A sheet steel door on a welding station's cabinet swings shut between two legs and must come to rest flush with their front. Datum: front face of the left leg, at its inner edge; x to the right, y into the cabinet.

- Legs: 60 mm square steel tube with 3 mm walls and outside corners rounded to 5 mm, welded and painted with the cabinet.
- Door: 1.9 mm thick, hinged at the right. Its free edge lies at x = 3 when shut.
- A lock's barrel passes through the door at x = 48, half way up.
- Someone leaning on the door pushes with about 200 N.
- Six cabinets in each welding cell, 40 cells a year: 240 stops.

All this needs is a tab behind the door's free edge. I cut it by laser from mild steel plate and weld its end to the leg's inner face, before the cabinet is painted.

It projects 20 mm from the leg, so the door overlaps it by 17 mm. Its front lies 1.9 mm back, the door's own thickness, which brings the door flush. It is 50 mm high, and sits 100 mm above the lock, clear of the barrel.

The plate is 6.35 mm thick. With 200 N about 12 mm from the weld, the bending stress is 200 × 12 / (50 × 6.35² / 6) = 7 MPa. Thinner sheet would hold as well, but this edge takes a fillet without burning away. The leg's rounded corner leaves the front 3 mm of the tab's end standing off by up to 1.1 mm, and a bead there could hold the door out. So the fillet runs down the back only, 50 mm long and 2 mm in the throat, about the most that the leg's 3 mm wall should take: 200 × 12 / (50 × 2² / 6) = 72 MPa. A push on the door opens this bead at its root, its weak side, but 72 MPa is still under a third of mild steel's yield of 235 MPa. A plain rectangle needs no bend or hole, and either face may lie toward the door.

CAD program (CadQuery, mm):

```python
"""Door stop. The origin is the middle of the face toward the door; x points away from the leg, y runs along the height and z into the cabinet."""

import cadquery as cq

DOOR_STOP_W = 20
RAMP_T = 6.35


def make_door_stop():
    return cq.Workplane("XY").rect(DOOR_STOP_W, 50).extrude(RAMP_T)


result = make_door_stop()
```
